- Keeps a battery pack from rattling under its metal strap, inside the dry hull of a robotic fish.
- Battery: flat top, 108 long and 72 wide, 400 g, in a thin plastic sleeve that must not be chafed.
- Strap: runs lengthwise over the middle, 30 wide. Its flat underside is 105 long and lies 1.5 above the battery. Its legs at the battery's ends and its two tabs at the battery's sides stand 0.3 off the sleeve.
- Datum for all of these: the centre of the battery's top.
- Load: the pack's own weight, 4 N, when the fish is turned over on the bench.
- Dry, room temperature, a little warmth from the battery.
- One per fish, so five a year.

The gap is fixed at 1.5 mm, and battery sleeves vary by some tenths. A foam sheet of 2 mm, squeezed by a quarter, takes up that spread and still presses.

The pad is 96 x 28, so it stays 1 inside the strap's edges and clear of its bends. Over that area the upturned pack presses with 4 N/2,680 mm², about 1.5 kPa, which is little for foam that is already squeezed. It also keeps the strap's metal off the top of the battery's sleeve. It doesn't cover the strap's legs and tabs, which stand only 0.3 mm off the sleeve and can chafe through it and short the cells. Their inner faces and edges must be lined with polyimide tape, about 0.06 mm thick, before the strap goes on.

Corners are rounded to 3 mm, so that they don't peel where the pad is glued to the strap. It is a plain outline cut from sheet.

The model, in build123d:

```python
"""Battery pad."""

from build123d import *

STRAP_PAD = 2


def outline(points, plane=Plane.XY, radius=0, holes=()):
    """A polygon with rounded corners, less round holes (x, y, diameter)."""
    turning = sum(a[0] * b[1] - b[0] * a[1] for a, b in zip(points, [*points[1:], points[0]]))
    with BuildSketch(plane, mode=Mode.PRIVATE) as sketch:
        Polygon(*(points if turning > 0 else points[::-1]), align=None)
        if radius:
            fillet(sketch.vertices(), radius)
        for x, y, d in holes:
            with Locations((x, y)):
                Circle(d / 2, mode=Mode.SUBTRACT)
    return sketch.sketch


with BuildPart() as pad:
    extrude(outline([(-48, -14), (48, -14), (48, 14), (-48, 14)], radius=3), STRAP_PAD)

result = pad.part
```
